- Job: close the front of a drone's battery bay, hold the floor's front end and carry three small radio and sensor units.
- Coordinates: y from the pod's centre plane, z from the ground; the rear face is the datum for x.
- The pod inside is 164 mm wide here, with its belly at z = 113; a seam strip 20 x 0.8 mm runs along the belly.
- A removable hatch closes on a sill at about z = 237. Its cross former hangs down to z = 230 just behind the rear face and needs a stop against sliding forward.
- Floor: 4 mm thick, z = 128 to 132, 108 mm wide where it ends. It can be given a tongue. Landing pushes it up with about 80 N.
- Units taped to the front face between y = -48 and 38, z = 140 to 192.
- A 5 mm cable bundle passes at y = 61, z = 198.
- Yearly need: 200.

The units need a flat, closed face, so this frame is a nearly solid plate and not a ring. Laser-cut 4 mm plywood gives that face, bonds to the shells and takes the floor joint without fittings.

The floor's tongue enters a mortise 80.2 mm wide and 4.1 mm high. The floor's shoulders butt on the rear face and set the frame's place along the pod. Wood above the mortise takes the 80 N of a landing, so the glue isn't peeled.

The top edge is cut straight at z = 235. That is about 2 mm below the sill, so the hatch closes freely, yet 5 mm above the foot of the hatch's former, which stops against the rear face.

Two windows, 18 mm wide and 48 mm high, stand at y = ±61, outside the units. The left one passes the cable bundle. The belly edge is notched for the seam strip.

CAD program (build123d, mm):

```python
"""Nose frame, drawn flat: X is the brief's y, Y is its z, and Z runs forward from the rear face."""

from bisect import bisect
from functools import cache
from math import cos, hypot, pi, sin
from build123d import *

LEFT, RIGHT, UPPER, LOWER = 1, -1, 1, -1
SIDES = (LEFT, RIGHT)
GLUE = 0.12  # bond line between a skin and what stiffens it
PLAY = 0.1  # round tabs, tubes and inserts in their holes
PLY = 3
FRAME_PLY = 4
SEAM_DRAFT = 0.03  # lean of the pod's and booms' walls at their seams
STRIP_GLUE = 0.18  # bond line of the strips that back the pod's seam
POD_ROWS = ((-338, 170, 242, 35, 206, 2.3, 2.3), (-290, 149, 251, 57, 202, 3, 2.9), (-220, 126, 263, 79, 198, 3.8, 3.3),
            (-120, 111, 279, 95, 194, 4.5, 3.4), (0, 108, 291, 101, 190, 4.5, 3.3), (130, 108, 294, 102, 188, 4.5, 3.1),
            (260, 108, 290, 98, 184, 4.5, 2.7), (380, 111, 269, 85, 177, 3.8, 2.4), (465, 123, 233, 60, 172, 2.8, 2.2),
            (515, 142, 201, 34, 170, 2.2, 2), (534, 157, 184, 17, 170, 2, 2), (540, 164, 176, 7, 170, 2, 2))
POD_SKIN = 1.4
HATCH_CORNER = (157, 276)
LID_GAP = 0.2
LID_RAIL_X, LID_RAIL_Y, LID_RAIL = (-248, 52), 29, 7
NOSE_FRAME_X = 385
NOSE_FRAME_TOP = 235
FLOOR_Z = 128
FLOOR_TONGUE_HALF = 40
FLOOR_TOP = FLOOR_Z + FRAME_PLY
POD_STRIP = (20, 0.8)
POD_STRIPS = {"Rear belly strip": (LOWER, (-330, -295, -270, -245, -220, -195, -170, -145, -115, -73)),
              "Front belly strip": (LOWER, (73, 300, 355, 385, 415, 445, 475)),
              "Rear crown strip": (UPPER, (-330, -290, -250)), "Front crown strip": (UPPER, (54, 90, 130, 154))}
UP = (Align.CENTER, Align.CENTER, Align.MIN)
CUT = Mode.SUBTRACT


def blend(t, a, b, slope_a, slope_b):
    return (1 - t) ** 2 * ((1 + 2 * t) * a + t * slope_a) + t * t * ((3 - 2 * t) * b + (t - 1) * slope_b)


@cache
def row_slopes(rows, column):
    rates = [(b[column] - a[column]) / (b[0] - a[0]) for a, b in zip(rows, rows[1:])]
    return [rates[0], *(2 * p * q / (p + q) if p * q > 0 else 0 for p, q in zip(rates, rates[1:])), rates[-1]]


def row_at(rows, x):
    """The sizes at station x, on fair curves that pass through the rows and never overshoot them."""
    k = min(max(bisect([r[0] for r in rows], x) - 1, 0), len(rows) - 2)
    step = rows[k + 1][0] - rows[k][0]
    return [blend((x - rows[k][0]) / step, rows[k][i], rows[k + 1][i], *(s * step for s in row_slopes(rows, i)[k:k + 2])) for i in range(1, len(rows[0]))]


def fair(points):
    return Edge.make_spline([Vector(p) for p in points], parameters=list(range(len(points))))


def between(one, other):
    """The flat face between two fair curves that run the same way."""
    ends = [Edge.make_line(one[k], other[k]) for k in (0, -1) if (Vector(one[k]) - Vector(other[k])).length > 1e-6]
    face = Face(Wire([fair(one), fair(other), *ends]))
    return face if face.normal_at().Z > 0 else -face


@cache
def section_sizes(rows, x, wall):
    """The row at x, wall inside the skin."""
    sizes, rates = row_at(rows, x), [min(abs(q - p), 2.5) for p, q in zip(row_at(rows, x - 0.5), row_at(rows, x + 0.5))]
    return [*(size + inward * wall * hypot(1, rate) for size, inward, rate in zip(sizes, (1, -1, -1), rates)), *sizes[3:]]


def arch_point(rows, x, wall, share):
    """A point of half a body section as (along the seam's plane, away from it); share runs from one seam to the other."""
    a, b, high, crest, full_a, full_b = section_sizes(rows, x, wall)
    c, s = abs(cos(pi * share)), abs(sin(pi * share)) * (0 < share < 1)
    edge, full = (a, full_a) if share < 0.5 else (b, full_b)
    r = (c ** full + s ** full) ** (-1 / full)
    return crest + (edge - crest) * r * c * (1 - SEAM_DRAFT * r * s), high * r * s


def arch(rows, x, wall=0.0, count=40):
    return [arch_point(rows, x, wall, k / count) for k in range(count + 1)]


def pod_section(x, wall=POD_SKIN + GLUE):
    """What fits inside the pod at x, as (y, z)."""
    return between(*([(side * v, u) for u, v in arch(POD_ROWS, x, wall)] for side in SIDES))


def on_pod(x, y, wall=0.0, face=UPPER):
    """The point of the pod's crown or belly at (x, y), wall inside the skin."""
    points = arch(POD_ROWS, x, wall, 200)[::-face]
    (z0, y0), (z1, y1) = next(pair for pair in zip(points, points[1:]) if pair[1][1] > abs(y))
    return Vector(x, y, z0 + (z1 - z0) * (abs(y) - y0) / (y1 - y0))


def rail_top(x):
    return on_pod(x, LID_RAIL_Y + PLY, POD_SKIN + GLUE).Z


def frame_station(x):
    """Of the two faces of the frame at x, the one where the pod is narrower."""
    return x + FRAME_PLY * (x > HATCH_CORNER[0])


x = NOSE_FRAME_X
windows = [(0, FLOOR_TONGUE_HALF + PLAY, FLOOR_Z, FLOOR_TOP + PLAY, 0), *[(side * 61, 9, 160, 208, 8) for side in SIDES]]
top = NOSE_FRAME_TOP
holes = ()

with BuildPart() as ring:
    with BuildSketch():
        add(pod_section(frame_station(x)))
        for y, half, low, high, radius in windows:
            with BuildSketch(mode=CUT) as window:
                with Locations((y, low)):
                    Rectangle(2 * half, high - low, align=UP[1:])
                if radius:
                    fillet(window.vertices().group_by(Axis.Y)[-1], radius)
        for face, stations in POD_STRIPS.values():
            if stations[0] < x < stations[-1]:
                with Locations((0, on_pod(frame_station(x), POD_STRIP[0] / 2, face=face).Z)):
                    Rectangle(POD_STRIP[0] + 1, 2 * (POD_SKIN + POD_STRIP[1] + 2 * STRIP_GLUE), mode=CUT)
        if LID_RAIL_X[0] < x < LID_RAIL_X[1]:
            with Locations((0, rail_top(x) - LID_RAIL - PLAY)), GridLocations(2 * LID_RAIL_Y + PLY, 0, 2, 1):
                Rectangle(PLY + 2 * LID_GAP, 2 * LID_RAIL, align=UP[1:], mode=CUT)
        if top:
            split(bisect_by=Plane.XZ.offset(-top))
        for y, z, d in holes:
            with Locations((y, z)):
                Circle(d / 2, mode=CUT)
    extrude(amount=FRAME_PLY)

result = ring.part
```
